We need the piece that keeps a finger against the back of a powered rehabilitation glove, just behind the end joint.

Datum: the cross seam in the glove's back, x toward the fingertip. The back is flat there, 2 mm thick and 32 mm wide, with its outer 4 mm on each side free for attachment. A fingertip pocket starts at x = 4, cut square, and hangs 18 mm below the back. The end joint's axis is at x = 7 and bends 50 degrees; the middle joint's is at x = -21. At x = -7 a plate 14 mm wide stands 1 mm proud under the back.

Fingers are up to 55 mm round. When the glove opens the hand, your piece lifts the finger with up to 6 N. It lies on skin and is wiped clean. 200,000 a year.

The finger has to be lifted without a hard edge on its pad, so I use the glove's own 2 mm faced neoprene, formed over a finger-shaped form and trimmed. Inside it has a half round of 10 mm radius and straight sides of 8 mm. With the flat back that gives a girth of 67 mm, enough for a 55 mm finger and the plate.

Along both edges the cloth turns out into 4 mm flanges, which are sewn through the back's free edges. The band is 14 mm long: 6 N over 14 x 20 mm is about 0.02 MPa on the skin.

Its front flange edge stops 0.5 mm short of the pocket. Both ends lean back by 10 degrees, so the slit widens to about 4 mm under the pad. That gives the cloth somewhere to go for about the first 11 degrees of the end joint's bend. At 50 degrees the pocket's lower edge, 19 mm from the axis, has swung back about 13 mm, so the two edges meet and the cloth has to crease under the finger. Whether it pinches the skin there must be tried on a hand before the form is made.

The part in OpenSCAD (millimetres):

```openscad
// Finger band, drawn pad up. x = 0 is its front flange edge, 3.5 mm ahead of the back's cross seam; the back's underside is z = -8.

$fn = 96;

CLOTH = 2;
POCKET_R = 12;  // outside
BAND_SIDE = 8;  // straight under the back. Girth inside: 67
FLANGE_W = 4;  // bands turn out so far under the back, and are sewn through there
FLANGE_R = 0.5;
BAND_L = 14;
BAND_LEAN = 10;  // a band leans back, so that a slit opens under the finger

// Points of a quarter turn or less about a centre.
function arc(centre, r, from, to) =
    let (n = ceil($fn / 4))
    [for (i = [0:n]) let (a = from + (to - from) * i / n) centre + r * [cos(a), sin(a)]];

// Half the section of a band, pad up, with its flange on the back.
module arch(radius, side) {
    reach = radius + FLANGE_W;
    ledge = CLOTH - side;
    fold = [radius + FLANGE_R, ledge + FLANGE_R];
    polygon(concat(
        arc([0, 0], radius, 90, 0),
        arc(fold, FLANGE_R, 180, 270),
        [[reach, ledge], [reach, -side]],
        arc(fold, FLANGE_R + CLOTH, 270, 180),
        arc([0, 0], radius - CLOTH, 0, 90)
    ));
}

// It goes under a digit, from one edge of its back to the other; its flanges end on x = 0.
module band(radius, side, length) {
    lean = tan(BAND_LEAN);
    multmatrix([
        [1, 0, -lean, -side * lean],
        [0, 1, 0, 0],
        [0, 0, 1, 0],
        [0, 0, 0, 1]
    ])
        translate([-length, 0, 0])
            rotate([90, 0, 90])
                linear_extrude(length)
                    union() {
                        arch(radius, side);
                        mirror([1, 0]) arch(radius, side);
                    }
}

band(POCKET_R, BAND_SIDE, BAND_L);
```
